This ring joins the two discs of a track's end wheel. Rubber lugs inside the belt dip in between the discs and push mud ahead of them.

Sizes are from the wheel's axis and its middle plane:
- Discs: inner faces 37.5 mm to either side; open inside radius 132 mm, solid outside it.
- On driving wheels, a toothed plate 8 mm thick sits on the ring in the middle plane, bore radius 133.65 mm, with 18 teeth.
- Two guide plates with the same bore, 18 to 19.5 mm to either side. Each has 18 notches, 32 mm wide, midway between the teeth.
- Lugs: one in each tooth gap, reaching in to radius 143 mm.
- Torque between the toothed plate and the discs: 346 N m at peak, half to each side.
- Mud under the lugs must find a way into the open wheel.
- 400 a year, for driving and idling wheels alike.

The bores and the discs' openings leave room for a ring of 133.5 mm outer radius and 1.5 mm wall, 75 mm wide. I laser-cut it flat from S235 with its windows, then roll it and weld the seam, which falls between two windows. Outside, the weld is dressed flush, as the plates' bores clear the ring by only 0.15 mm.

On a driving wheel there are two windows under every lug, 32 x 25 mm, one on each side of a 10 mm band that carries the toothed plate. They line up with the notches in the guide plates, so mud has a straight way in. The guide plates stand on the bars between the windows. On an idling wheel no teeth keep the lugs in step with the windows, but a lug's tip is 22 mm wide and a bar only about 14 mm, so some of a window always lies under it.

Those bars carry the torque. Each is about 14 mm wide at its narrowest, and there are 18 a side. 173 N m at 133.5 mm makes 72 N a bar; over a 25 mm window that bends it to about 18 MPa. The windows' corners have 4 mm radii.

CAD program (CadQuery, mm):

```python
"""Tie ring. Its axis is z, and z = 0 is one end: the wheel's middle plane lies at z = 37.5."""

import cadquery as cq

DISC_HALF = 40
END_DISC_T = 2.5
WINDOW_R = (48, 132)
TIE_RING_T, TIE_RING_R = 1.5, WINDOW_R[1] + 1.5  # joins an end wheel's discs, so that they bear the side load of a skid turn as one
TIE_WINDOW, TIE_BAND, MUD_CORNER = (32, 25), 10, 4  # the way out for mud: a window under each lug, on either side of the band that carries the teeth
TEETH = 18
SIDES = (-1, 1)  # of the middle plane

TIE_RING_W, TIE_ROWS = 2 * (DISC_HALF - END_DISC_T), [s * (TIE_BAND + TIE_WINDOW[1]) / 2 for s in SIDES]
r = TIE_RING_R
t = TIE_RING_T
width = TIE_RING_W
count = TEETH
window = TIE_WINDOW
rows = TIE_ROWS

rim = cq.Workplane("XY").circle(r).circle(r - t).extrude(width)

windows = (
    cq.Workplane("YZ", origin=(r - 4 * t, 0, width / 2))
    .pushPoints([(0, row) for row in rows])
    .rect(*window)
    .extrude(4 * t)
    .edges("|X")
    .fillet(MUD_CORNER)
)
for k in range(count):
    rim = rim.cut(windows.rotate((0, 0, 0), (0, 0, 1), (k + 0.5) * 360 / count))

result = rim
```
